Design the cutting blade of a robotic mower; each machine carries three, so 60,000 are needed a year. It swings freely on a shoulder screw, 6 mm in diameter and 1.2 mm long under a 10 mm head, whose axis stands 89 mm from the centre of a disc turning at 2,800 rpm. Its tip has to sweep a 115 mm radius, inside a guard whose wall begins at about 121 mm. It cuts wet grass, meets stones and twigs, from which it must be able to swing back, and is replaced by the owner, who expects long use from each one.

Speed does the cutting here, so the blade can be thin and light. I blank it from 0.61 mm strip of 420 stainless, which resists wet grass and hardens to about 52 HRC. Half of the 1.2 mm under the screw head stays free for swinging.

It is 35 mm long and 18 mm wide. The hole lies 9 mm from one end, which leaves 26 mm to reach from the pivot at 89 mm to the tip circle at 115 mm. At 6.3 mm it runs loosely on the 6 mm shoulder.

The blade weighs about 2.5 g with its centre near 98 mm, so it pulls 0.0025 × 0.098 × 293² = 21 N. The 6 mm² of steel beside the hole carries that at under 4 MPa.

Both long edges are ground at 18° from the same face. When one is blunt, the owner turns the blade over and uses the other.

CAD program (CadQuery, mm):

```python
"""Blade. It swings about z; both long edges are ground."""

import math
import cadquery as cq


def slope(degrees):
    return math.tan(math.radians(degrees))


BLADE_L, BLADE_W, BLADE_T, BLADE_EYE = 35, 18, 0.61, 9
BLADE_BEVEL, BLADE_HOLE = 18, 6.3

run = BLADE_T / slope(BLADE_BEVEL)
blade = (
    cq.Workplane("YZ")
    .workplane(offset=-BLADE_EYE)
    .polyline([
        (-BLADE_W / 2, 0),
        (BLADE_W / 2, 0),
        (BLADE_W / 2 - run, BLADE_T),
        (run - BLADE_W / 2, BLADE_T),
    ])
    .close()
    .extrude(BLADE_L)
)
eye = cq.Workplane("XY").circle(BLADE_HOLE / 2).extrude(BLADE_T, both=True)

result = blade.cut(eye)
```
